In a wafer saw's cutting chamber the blade throws water and silicon slurry to the left, where a painted housing with flow meters hangs over the pan. A liner must keep the spray off both and return it to the pan.

Datum: the pan's left end plate (x), and the inner face (y) and top (z) of its front rim. The housing's right cheek, stainless, has its inner face at x 177.5 mm. The chamber's back wall is at y 356.5 mm and stands inside the pan. The housing's front is at y -1 mm where it begins, at z 8 mm, and leans back 5.5° as it rises. The meters begin at z 200 mm. Below them the right side is mostly open to the blade.

The cheek carries the liner, and housing and liner are lowered in together from above. Spray is about 4.5 l/min of deionised water. 150 a year, no press tools.

The liner has to be a front and a roof that shed water into the pan, and it must drop in from above with the housing. One sheet of 1.5 mm stainless 304 with two bends does it. It is laser-cut, folded, welded to the cheek along its right edge and passivated.

The front leans back 5.5° like the housing, about 7 mm behind it. Its foot hangs 8 mm below the pan's rim and 4 mm inside it, so what runs down drips into the pan.

The roof starts 190 mm up, under the meters, and falls 23 mm over 331 mm toward the back. That is only 4°, so part of the water on its underside runs that way, but many drops will fall first, some of them on the work. A 15 mm lip at the end turns the rest down beside the back wall, 2.5 mm from it.

The sheet is 177 mm wide, which leaves 0.5 mm to the pan's end plate, so it doesn't jam as the housing comes down.

The model, in build123d:

```python
"""Splash liner. Front and roof of the cutting chamber's left end: it keeps the spray off the painted housing and the meters, and drips inside the pan.
The brief's datum lies at x 25.5, y -28.5, z 898 here; x points right, y to the back and z up"""

import math
from build123d import *

HEIGHT = 1235
LEAN = 5.5  # degrees that the housing's front leans back
SHEET = 1.5
METER_X = 205
UP = (0, 0, 1)
RIGHT = (1, 0, 0)
REAR = (0, 1, 0)


def front_y(z):
    """The outer face of the housing's leaning front at this height."""
    return -(HEIGHT - z) * math.tan(math.radians(LEAN))


def across(axis, at):
    """The sketch plane square to an axis: y, z for "x"; x, z for "y"; x, y for "z"."""
    return {"x": Plane.YZ.offset(at), "y": Plane.XZ.offset(-at), "z": Plane.XY.offset(at)}[axis]


def outline(plane, corners):
    """A sketch through corners (u, v) or (u, v, radius)."""
    with BuildSketch(plane) as sketch:
        with BuildLine():
            Polyline(*[c[:2] for c in corners], close=True)
        make_face()
        for r in {c[2] for c in corners if len(c) > 2 and c[2]}:
            fillet([v for v in sketch.vertices() if any(c[2:] == (r,) and math.dist(c[:2], (v.X, v.Y)) < 1e-5 for c in corners)], r)
    return sketch.sketch


def raised(sketch, axis, span, mode=Mode.ADD):
    extrude(sketch, abs(span[1] - span[0]), dir={"x": RIGHT, "y": REAR, "z": UP}[axis], mode=mode)


def prism(axis, corners, span, mode=Mode.ADD):
    raised(outline(across(axis, min(span)), corners), axis, span, mode)


def folded(axis, line, t, span):
    """Bent sheet: one face follows the line and the sheet lies to its left. The inside radius is t, or a corner's third number."""
    ways = [(Vector(b[:2]) - Vector(a[:2])).normalized() for a, b in zip(line, line[1:])]
    near, far = [], []
    for corner, a, b in zip(line, ways[:1] + ways, ways + ways[-1:]):
        shift = Vector(-a.Y - b.Y, a.X + b.X) * (t / (1 + a.dot(b)))
        r, turn = corner[2] if len(corner) > 2 else t, a.cross(b).Z
        radii = (0, 0) if abs(turn) < 1e-9 else (r + t, r) if turn > 0 else (r, r + t)
        near.append((*corner[:2], radii[0]))
        far.append((corner[0] + shift.X, corner[1] + shift.Y, radii[1]))
    prism(axis, near + far[::-1], span)


PAN_X = (24, 838)
PAN_Y = (-30, 331)
PAN_RIM_Z = (898, 834)
WALL_Y = PAN_Y[1] - 2 * SHEET


def front_edge(offset, *heights):
    return [(front_y(z) + offset, z) for z in heights]


METER_T = 2
KNOB_Z = 1115
LINER_DEPTH, LINER_Z, LINER_BACK = 9, (PAN_RIM_Z[0] - 8, KNOB_Z - 27, KNOB_Z - 50), WALL_Y - 2.5  # splash liner: behind the front; its foot, and its roof in front and behind

foot, brow, eaves = LINER_Z
with BuildPart() as liner:
    folded("x", [(LINER_BACK, eaves - 15), (LINER_BACK, eaves), *front_edge(LINER_DEPTH, brow, foot)], SHEET, (PAN_X[0] + SHEET + 0.5, METER_X - METER_T))

result = liner.part
```
